In a toy's wheel drive, this gear passes motion from a 12-tooth pinion to a 40-tooth wheel, both of module 0.5 and 20°, cut with profile shifts of +0.25 and −0.25, and each 13 mm from its own shaft. That shaft is a fixed steel pin of 2 mm; along it, from the gear's back face, the driving pinion covers 0 to 3 mm, the driven wheel 3.7 to 6.7 mm, and the housing's bosses stand at −0.15 and 6.85 mm. The same gear serves three stages in each of two drives, so 120,000 are needed a year; the fastest turns at about 3,900 rpm, the slowest carries 16 N at its small teeth when the drive's clutch slips, and all run greased in a closed case.

The 13 mm centres fix the counts: 0.5 × (12 + 40) / 2 = 13, so the gear has 40 teeth for the driving pinion and 12 for the driven wheel.

Acetal runs well on a greased steel pin, and moulding forms both rows of teeth in one half of the mould, in line with each other and the bore.

The wheel is 3 mm wide. The small teeth run on to 6.7 mm, so the driven wheel, whose rim overlaps this one, passes it with 0.7 mm to spare. At 16 N the small teeth see 16 / (3 × 0.5 × 0.28) = 38 MPa.

Twelve teeth would be badly undercut, so they are shifted out by 0.25 of the module, and the large row in by as much, which keeps the centres. The teeth are thinned for 0.1 mm of backlash. The bore is 2.2 mm, which leaves 1.4 mm of wall under the small teeth.

The part in build123d (millimetres):

```python
"""Cluster gear. It runs greased on its pin."""

import math
from build123d import *

MODULE, PINION_TEETH, GEAR_TEETH, SHIFT, BACKLASH = 0.5, 12, 40, 0.25, 0.1
GEAR_W = 3
GEAR_STEP = 3.7
PIN_D = 2
RUN = 0.2
SIDES = (-1, 1)  # left, right


def sin(degrees):
    return math.sin(math.radians(degrees))


def cos(degrees):
    return math.cos(math.radians(degrees))


def tan(degrees):
    return math.tan(math.radians(degrees))


def teeth(count, shift):
    """Involute spur teeth of 20 degrees, the first on +x."""
    pitch = MODULE * count / 2
    base, tip, root = pitch * cos(20), pitch + MODULE * (1 + shift), pitch - MODULE * (1.25 - shift)

    def half_angle(r):
        roll = math.degrees(math.acos(min(base / r, 1)))
        thick = MODULE * (math.pi / 2 + 2 * shift * tan(20)) - BACKLASH / 2
        return math.degrees(thick / 2 / pitch + tan(20) - tan(roll)) - 20 + roll

    def point(r, middle, way):
        return r * cos(middle + way * half_angle(r)), r * sin(middle + way * half_angle(r))

    with BuildSketch() as wheel:
        with BuildLine():
            for k in range(count):
                middle = 360 * k / count
                for way in SIDES:
                    ThreePointArc(*(point(r, middle, way) for r in (base, (base + tip) / 2, tip)))
                    Line(point(root, middle, way), point(base, middle, way))
                Line(point(tip, middle, -1), point(tip, middle, 1))
                Line(point(root, middle, 1), point(root, middle + 360 / count, -1))
        make_face()
    return wheel.sketch


def bore(diameter, low, high, lead=0.25):
    """A hole with a lead-in at each end."""
    r = diameter / 2
    with BuildPart() as hole:
        with BuildSketch(Plane.XZ):
            Polygon((0, low), (r + lead, low), (r, low + lead), (r, high - lead), (r + lead, high), (0, high), align=None)
        revolve(axis=Axis.Z)
    return hole.part


with BuildPart() as gear:
    extrude(teeth(GEAR_TEETH, -SHIFT), GEAR_W)
    extrude(teeth(PINION_TEETH, SHIFT), GEAR_W + GEAR_STEP)
    add(bore(PIN_D + RUN, 0, GEAR_W + GEAR_STEP), mode=Mode.SUBTRACT)

result = gear.part
```
